Most of the electrical equipment in a drone's body hangs from one plate. Positions are x, y in mm, with y aft.

- It enters through a belly opening 124 wide, from y -191 to 38, with 8 mm corners.
- Body, printed in nylon: M3 threads at x ±56.5, y -156, -60 and 28.
- Battery: 485 g, 100 x 52, centred at (0, -156), with two 16 mm straps at x ±28. A stop at each end has 3 mm pegs 10 mm fore and aft of the body's screw.
- Power board: M3 on 70 x 52 about (-15, -96.5).
- Controllers: M3 on 30.5 square about (0, -39).
- Sensor, 170 g: M3 on 40 square about (0, 10).
- Controller stand: M3 at x -46, y -9 and 13.
- Pull-outs reach 3 g. It must not short the boards.
- 40 a year.

The opening fixes the outline: 122 x 225 mm with 8 mm corners passes it with 1 mm at each side and 2 mm at each end.

The heaviest load is the battery, 0.485 x 9.81 x 3 = 14 N, and it hangs between the front pair of body screws. Birch plywood 2 mm thick is stiff for its weight and doesn't conduct, unlike carbon or aluminium sheet. Laser cutting makes the whole plate in one pass with no tool.

Six windows save weight between the fixings. All screw holes are 3.4 mm, which lets each M3 screw sit 0.2 mm off centre. Lengthwise that is too little for the body's threads: a nylon print can be 0.3% out, or 0.55 mm over the 184 mm between the end rows, and two holes take up only 0.4 mm. So the four body holes at y -60 and 28 are slots 3.4 mm wide and 5 mm long, fore and aft, in which a screw can sit 1 mm off centre. The front pair is round and places the plate. The pegs get 3.3 mm holes. Four slots of 18 x 3 mm lie just outside the battery's long sides, so the straps pull straight up round the pack.

The part in build123d (millimetres):

```python
"""Deck."""

from build123d import *

CUT = Mode.SUBTRACT
LEFT, RIGHT = SIDES = (1, -1)
PLAY = 0.3
M3_CLEAR = 3.4
PORT_Y = 10
DECK = (61, -189, 36, 8)
DECK_T = 2
DECK_SCREW_X, DECK_ROWS = 56.5, (-156, -60, 28)
DECK_SCREWS = [(s * DECK_SCREW_X, y) for y in DECK_ROWS for s in SIDES]
DECK_SLOT = (5, M3_CLEAR)  # length, width: behind the front pair, for the body's error in length
DECK_WINDOWS = [(0, -156, 26, 34), (-15, -97, 50, 36), (0, -39, 20, 20), (-36, -50, 22, 30), (38, -101, 26, 34), (0, PORT_Y, 26, 26)]  # x, y, width, length
PAYLOAD_POSTS = [(s * 20, PORT_Y + t * 20) for s in SIDES for t in SIDES]
BATTERY, BATTERY_Y = (100, 52, 42), DECK_ROWS[0]  # in the nose, which balances the aircraft between its rotors
STOP_PEG = (3, 20)
STRAP_X = 28
STRAP_SLOT = (18, 3)
BOARD_AT = (-15, -96.5)
BOARD_HOLES = (70, 52)
STACK_Y = -39
STACK_PITCH = 30.5
PUSHER_ESC_AT = (-46, 2)
STAND_PITCH = 22
STAND_SCREWS = [(PUSHER_ESC_AT[0], PUSHER_ESC_AT[1] + s * STAND_PITCH / 2) for s in SIDES]
BOARD_SCREWS = [(BOARD_AT[0] + s * BOARD_HOLES[0] / 2, BOARD_AT[1] + t * BOARD_HOLES[1] / 2) for s in SIDES for t in SIDES]
STACK_SCREWS = [(s * STACK_PITCH / 2, STACK_Y + t * STACK_PITCH / 2) for s in SIDES for t in SIDES]

half, front, rear, corner = DECK
with BuildPart() as deck:
    with BuildSketch():
        with Locations((0, (front + rear) / 2)):
            RectangleRounded(2 * half, rear - front, corner)
        for x, y, width, length in DECK_WINDOWS:
            with Locations((x, y)):
                RectangleRounded(width, length, 5, mode=CUT)
        with Locations(*DECK_SCREWS[:2], *PAYLOAD_POSTS, *BOARD_SCREWS, *STACK_SCREWS, *STAND_SCREWS):
            Circle(M3_CLEAR / 2, mode=CUT)
        with Locations(*DECK_SCREWS[2:]):
            SlotOverall(*DECK_SLOT, rotation=90, mode=CUT)
        with Locations((0, BATTERY_Y)), GridLocations(2 * DECK_SCREW_X, STOP_PEG[1], 2, 2):
            Circle((STOP_PEG[0] + PLAY) / 2, mode=CUT)
        with Locations((0, BATTERY_Y)), GridLocations(2 * STRAP_X, BATTERY[1] + STRAP_SLOT[1], 2, 2):
            RectangleRounded(*STRAP_SLOT, 0.5, mode=CUT)
    extrude(amount=DECK_T)

result = deck.part
```
